The head of a sewer camera lift hangs on an arm and two side links, and keeps the camera's electronics dry. Datum: the camera's axis in the head's front face; x rearward, z up, mm.
- Arm: knuckle 23.9 wide over its bushes, radius 14, on 12 mm stub axles at x 47.5, z 25.4; turns 60°. At rest a beak on it, 4.6 above the pivot and over 10 ahead, must stop the head pitching nose-up.
- Links: M6 fitted screws at x 5.5, z 17, on faces 44 apart; 0.7 kN each.
- Camera socket: 28 spigot, 5 deep, three M3 screws from behind on radius 10. A 2.5 pin, pressed into the front face 16.6 below the axis, stops its locking collar.
- Auxiliary socket on top at x 20.7: 12 bore, two M4 on a 30 diagonal.
- Cable feed-through: 10 bore, from the arm's side, z 23.5.
- Board 28.6 × 26.1, plugged from behind.
- Rear cover: on the face at x 30, up to z 17, with an O-ring round the board's cavity; four M2.5 screws.
- 1 bar outside, leak-testable. 250 yearly.

One piece has to place both pivots and the camera's axis and also be tight, so I mill it from a block of 6061-T6 and anodise it. Joined pieces would add seams to seal.

The body is 44 mm wide, 41 mm in its lower part, 56.5 mm high and 58.5 mm long. At the rear a 24 mm slot forms a fork with 10 mm cheeks. The axles' heads stop in 14 mm counterbores, and an M5 screw from behind locks each axle. In the root of the fork a ledge, 4.6 mm above the pivot, meets the arm's beak.

The board's cavity is 30 × 27.5 mm and 16 mm deep, open to the rear, with 6.2 mm corners that a stout cutter can make. Apart from the screw holes and the test port, at least 5.5 mm of wall stays at its sides. The feed-through enters through the ledge into the auxiliary socket's bore, which doubles as the shaft for the leads. An M6 port in the left side leads into the cavity for the leak test.

CAD program (CadQuery, mm):

```python
"""Camera housing."""

from math import acos, cos, degrees, radians, sin, sqrt, tan
import cadquery as cq

NEAR, FAR = -1, 1
SIDES = (NEAR, FAR)
PITCH = {2.5: 0.45, 3: 0.5, 4: 0.7, 5: 0.8, 6: 1, 8: 0.75}  # M8 is fine
TAP_DRILL = {2.5: 2.05, 3: 2.5, 4: 3.3, 5: 4.2, 6: 5, 8: 7.2}
CLEARANCE = {2.5: 2.9, 3: 3.4, 4: 4.5}
LEAD = 0.4  # lead-in of bores and shaft ends
DOWEL_D, DOWEL_L, DOWEL_PROUD, DOWEL_TIGHT = 2.5, 6, 1.8, 0.02  # stop pin of the socket's collar; its hole is reamed under size
CORNER_5 = 2.6
GROOVE_DEEP = 0.8
PIVOT_A = (-42, -8.4)
FORK = 12  # half width of the fork's slot
LEDGE_REACH = 11
LEDGE_TOP = 4.6
AXLE_D = 12
AXLE_HEAD_T = 1.5
AXLE_HEAD_BORE = 14
PIN_D = 6
HOUSING_HALF, LOWER_HALF, HOUSING_TOP, HOUSING_L = 22, 20.5, 36, 30
WAIST_Z, WAIST_R, FOOT_R, FRONT_CHAMFER = 5.3, 5.5, 1.5, 1
STEP_X, STEP_Z, STEP_SLOPE, STEP_CHAMFER = 3.5, 18.7, 30, 0.8
CROWN_X, CROWN_HALF, CROWN_R = 6.2, 19.5, 4  # flat top inside the chamfer
FORK_BOTTOM, FORK_ROOT, FORK_CREST, FORK_END, FORK_HEEL, FORK_CHAMFER = 17.3, 32.8, 53, 58.5, 4, 0.8
HOUSING_D = (5.5, 17)
DOG_Y = 16.5
FEED_Z = 23.5
FEED_D = 10
FEED_FLANGE, FEED_FLANGE_T, FEED_EAR, FEED_SCREW_Y, FEED_GAP = 10.8, 2, 6.4, 8, 0.1
CAVITY_X, CAVITY_HALF, CAVITY_Z, CAVITY_R = 14, 15, (-15, 12.5), 6.2
LID_SCREWS = [(side * y, z) for side in SIDES for y, z in ((17, -17), (18.3, 13.5))]
TEST_AT = (9.2, -10.7)
TEST_RECESS = 10.6
TEST_RECESS_DEEP = 2.4
TEST_SEAL = 8.4
TEST_PASSAGE = 2.5
TEST_PASSAGE_Y = -11.5
INSERT_D = 12
INSERT_FLANGE = 14.5
INSERT_FLAT = 6.5
INSERT_FLANGE_T = 2
INSERT_TAIL = 9
AUX_SINK = 1.7
RING_BORE = 15
RING_GROOVE = 15.6
RING_GROOVE_W = 0.6
CAP_X = 20.7
CAP_SCREW = (7.9, 12.8)
SLEEVE_SPIGOT = 28
SLEEVE_SEAT = 5
SLEEVE_SCREW_R, SLEEVE_SCREW_TURNS, SLEEVE_SCREW_BORE, SLEEVE_SCREW_DEEP = 10, (45, 180, 300), 6, 3.2  # unequal, so that it fits one way round
STOP_R = 16.6
BOARD_SCREWS = [(-7.5, 7.8), (-2.5, -11)]


def polar(r, angle):
    a = radians(angle)
    return r * cos(a), r * sin(a)


def middle(span):
    return (span[0] + span[1]) / 2


HOUSING_C = (HOUSING_D[0] - PIVOT_A[0], HOUSING_D[1] - PIVOT_A[1])
CAP_SCREWS = [(CAP_X - side * CAP_SCREW[0], side * CAP_SCREW[1]) for side in SIDES]
SLEEVE_SCREWS = [polar(SLEEVE_SCREW_R, turn) for turn in SLEEVE_SCREW_TURNS]
STOP_AT = polar(STOP_R, 270)
STEP_TOP = STEP_Z + STEP_X * tan(radians(STEP_SLOPE))
LEDGE_X = HOUSING_C[0] - LEDGE_REACH
LID_TAP = 5.3
CAP_TAP = 9
SHOULDER_TAP = 14.6
TEST_TAP = 12.6
DOG_TAP = 6
FEED_TAP = 6.8


def drilled_depth(d, depth):
    """Depth of the core hole under a thread."""
    return depth + 2 * PITCH[d]


def bore(at, along, d, depth, lead=0.0, point=False):
    """A hole from a face, with a lead-in and, if blind and drilled, the drill's point."""
    at, along = cq.Vector(*at), cq.Vector(*along)
    hole = cq.Workplane(obj=cq.Solid.makeCylinder(d / 2, depth, at, along))
    if lead:
        hole = hole.union(cq.Workplane(obj=cq.Solid.makeCone(d / 2 + lead, d / 2, lead, at, along)))
    if point:
        tip = cq.Solid.makeCone(d / 2, 0, d / 2 * tan(radians(20)), at + along * depth, along)
        hole = hole.union(cq.Workplane(obj=tip))
    return hole


def tapped(at, along, d, depth):
    core = bore(at, along, TAP_DRILL[d], drilled_depth(d, depth), point=True)
    return bore(at, along, d, depth).union(core)


def rounded_rect(width, height, r):
    return cq.Sketch().rect(width, height).vertices().fillet(r)


def keyed_round(workplane, d, flat):
    """A circle with one flat, toward -Y."""
    half = sqrt((d / 2) ** 2 - flat ** 2)
    return workplane.moveTo(half, -flat).threePointArc((0, d / 2), (-half, -flat)).close()


def housing_front(top):
    """Housing and rear cover as seen along the socket: narrower below the waist."""
    waist = WAIST_Z - sqrt(WAIST_R ** 2 - (WAIST_R - HOUSING_HALF + LOWER_HALF) ** 2)
    return (
        cq.Workplane("YZ")
        .moveTo(-LOWER_HALF, -LOWER_HALF)
        .lineTo(LOWER_HALF, -LOWER_HALF)
        .lineTo(LOWER_HALF, waist)
        .radiusArc((HOUSING_HALF, WAIST_Z), WAIST_R)
        .lineTo(HOUSING_HALF, top)
        .lineTo(-HOUSING_HALF, top)
        .lineTo(-HOUSING_HALF, WAIST_Z)
        .radiusArc((-LOWER_HALF, waist), WAIST_R)
        .close()
    )


def housing_side():
    return cq.Workplane("XZ").polyline([
        (0, -LOWER_HALF), (HOUSING_L, -LOWER_HALF), (HOUSING_L, FORK_BOTTOM), (FORK_END - FORK_HEEL, FORK_BOTTOM), (FORK_END, FORK_BOTTOM + FORK_HEEL),
        (FORK_END, HOUSING_TOP - FORK_END + FORK_CREST), (FORK_CREST, HOUSING_TOP), (STEP_X, HOUSING_TOP), (STEP_X, STEP_TOP), (0, STEP_Z),
    ]).close()


def feed_flange(workplane, gap=0.0):
    """The feed-through's flange, with one ear for its screw."""
    big, small = FEED_FLANGE / 2 + gap, FEED_EAR / 2 + gap
    slant = degrees(acos((big - small) / FEED_SCREW_Y))
    (x0, y0), (x1, y1) = polar(big, slant), polar(small, slant)
    return (
        workplane.moveTo(x0, y0)
        .threePointArc((-big, 0), (x0, -y0))
        .lineTo(FEED_SCREW_Y + x1, -y1)
        .threePointArc((FEED_SCREW_Y + small, 0), (FEED_SCREW_Y + x1, y1))
        .close()
    )


chamfered = (
    cq.Workplane("XY", origin=(CROWN_X + (FORK_END + 10) / 2, 0, HOUSING_TOP - 8))
    .placeSketch(rounded_rect(FORK_END + 10 + 2 * 8, 2 * (CROWN_HALF + 8), CROWN_R + 8))
    .extrude(8, taper=45)
    .union(cq.Workplane("XY", origin=(0, 0, HOUSING_TOP - 8 - 50)).box(200, 100, 100))
)

housing = (
    housing_front(HOUSING_TOP)
    .extrude(FORK_END)
    .edges(cq.selectors.BoxSelector((-1, -LOWER_HALF - 0.1, -LOWER_HALF - 0.1), (FORK_END + 1, LOWER_HALF + 0.1, -LOWER_HALF + 0.1)))
    .edges("|X")
    .fillet(FOOT_R)
    .faces("<X")
    .edges()
    .chamfer(FRONT_CHAMFER)
    .intersect(housing_side().extrude(HOUSING_HALF, both=True))
    .intersect(chamfered)
)
for s in SIDES:
    edge = [(STEP_X, s * (HOUSING_HALF - STEP_CHAMFER)), (STEP_X + STEP_CHAMFER, s * HOUSING_HALF), (STEP_X, s * HOUSING_HALF)]
    housing = housing.cut(cq.Workplane("XY", origin=(0, 0, STEP_TOP)).polyline(edge).close().extrude(HOUSING_TOP))

# Fork, with the ledge in its root that stops the head, and pivots
housing = housing.cut(
    cq.Workplane("XY", origin=(FORK_ROOT + 20, 0, HOUSING_C[1] + LEDGE_TOP))
    .placeSketch(rounded_rect(40, 2 * FORK, CORNER_5))
    .extrude(HOUSING_TOP)
)
housing = housing.cut(
    cq.Workplane("XY", origin=(LEDGE_X, 0, FORK_BOTTOM))
    .box(FORK_END, 2 * FORK, HOUSING_TOP, centered=(False, True, False))
)
housing = housing.cut(
    cq.Workplane("YX", origin=(FORK_ROOT - FORK_CHAMFER + 20, 0, HOUSING_TOP))
    .placeSketch(rounded_rect(2 * (FORK + FORK_CHAMFER), 40, CORNER_5 + FORK_CHAMFER))
    .extrude(FORK_CHAMFER, taper=45)
)
housing = housing.cut(
    cq.Workplane("XY", origin=(FORK_END, 0, FORK_BOTTOM))
    .polyline([(-FORK_CHAMFER, -FORK), (0, -FORK - FORK_CHAMFER), (0, FORK + FORK_CHAMFER), (-FORK_CHAMFER, FORK)])
    .close()
    .extrude(HOUSING_TOP)
)
for s in SIDES:
    housing = (
        housing
        .cut(bore((HOUSING_C[0], s * HOUSING_HALF, HOUSING_C[1]), (0, -s, 0), AXLE_HEAD_BORE, AXLE_HEAD_T))
        .cut(bore((HOUSING_C[0], s * (HOUSING_HALF - AXLE_HEAD_T), HOUSING_C[1]), (0, -s, 0), AXLE_D, HOUSING_HALF, LEAD))
        .cut(bore((FORK_END, s * DOG_Y, HOUSING_C[1]), (-1, 0, 0), 5, DOG_TAP))
        .cut(tapped((HOUSING_D[0], s * HOUSING_HALF, HOUSING_D[1]), (0, -s, 0), PIN_D, SHOULDER_TAP))
    )

# Seat of the feed-through; it opens into the auxiliary port's bore, down which the leads reach the board
seat = LEDGE_X - FEED_FLANGE_T
housing = (
    housing
    .cut(feed_flange(cq.Workplane("YZ", origin=(seat, 0, FEED_Z)), FEED_GAP).extrude(FEED_FLANGE_T))
    .cut(bore((seat, 0, FEED_Z), (-1, 0, 0), FEED_D, seat - CAP_X, LEAD))
    .cut(tapped((seat, FEED_SCREW_Y, FEED_Z), (-1, 0, 0), 2.5, FEED_TAP))
)

# Cavity, with the screws of rear cover, board and sleeve
housing = housing.cut(
    cq.Workplane("YZ", origin=(CAVITY_X, 0, middle(CAVITY_Z)))
    .placeSketch(rounded_rect(2 * CAVITY_HALF, CAVITY_Z[1] - CAVITY_Z[0], CAVITY_R))
    .extrude(HOUSING_L - CAVITY_X)
)
for y, z in LID_SCREWS:
    housing = housing.cut(tapped((HOUSING_L, y, z), (-1, 0, 0), 2.5, LID_TAP))
for y, z in BOARD_SCREWS:
    housing = housing.cut(bore((CAVITY_X, y, z), (-1, 0, 0), 2.5, CAVITY_X - SLEEVE_SEAT))
for y, z in SLEEVE_SCREWS:
    housing = housing.cut(bore((CAVITY_X, y, z), (-1, 0, 0), CLEARANCE[3], CAVITY_X))
    housing = housing.cut(bore((CAVITY_X, y, z), (-1, 0, 0), SLEEVE_SCREW_BORE, SLEEVE_SCREW_DEEP))

# Seat of the socket
housing = (
    housing
    .cut(bore((0, 0, 0), (1, 0, 0), SLEEVE_SPIGOT, SLEEVE_SEAT, LEAD))
    .cut(bore((0, 0, 0), (1, 0, 0), INSERT_TAIL, CAVITY_X))
    .cut(keyed_round(cq.Workplane("YZ", origin=(SLEEVE_SEAT, 0, 0)), INSERT_FLANGE + 0.2, INSERT_FLAT + 0.1).extrude(INSERT_FLANGE_T))
    .cut(bore((0, *STOP_AT), (1, 0, 0), DOWEL_D - DOWEL_TIGHT, DOWEL_L - DOWEL_PROUD + 1, point=True))
)

# Auxiliary port
aux_seat = HOUSING_TOP - AUX_SINK
housing = (
    housing
    .cut(bore((CAP_X, 0, HOUSING_TOP), (0, 0, -1), RING_BORE, AUX_SINK))
    .cut(bore((CAP_X, 0, aux_seat), (0, 0, 1), RING_GROOVE, RING_GROOVE_W))
    .cut(keyed_round(cq.Workplane("XY", origin=(CAP_X, 0, aux_seat)), INSERT_FLANGE + 0.2, INSERT_FLAT + 0.1).extrude(-INSERT_FLANGE_T))
    .cut(bore((CAP_X, 0, aux_seat - INSERT_FLANGE_T), (0, 0, -1), INSERT_D, aux_seat - INSERT_FLANGE_T, LEAD))
)
for x, y in CAP_SCREWS:
    housing = housing.cut(tapped((x, y, HOUSING_TOP), (0, 0, -1), 4, CAP_TAP))

# Leak test port
port = (TEST_AT[0], -LOWER_HALF, TEST_AT[1])
housing = (
    housing
    .cut(bore(port, (0, 1, 0), TEST_RECESS, TEST_RECESS_DEEP))
    .cut(bore(port, (0, 1, 0), TEST_SEAL, TEST_RECESS_DEEP + GROOVE_DEEP))
    .cut(tapped(port, (0, 1, 0), 6, TEST_TAP))
    .cut(bore((CAVITY_X, TEST_PASSAGE_Y, TEST_AT[1]), (-1, 0, 0), TEST_PASSAGE, CAVITY_X - TEST_AT[0]))
)

result = housing
```
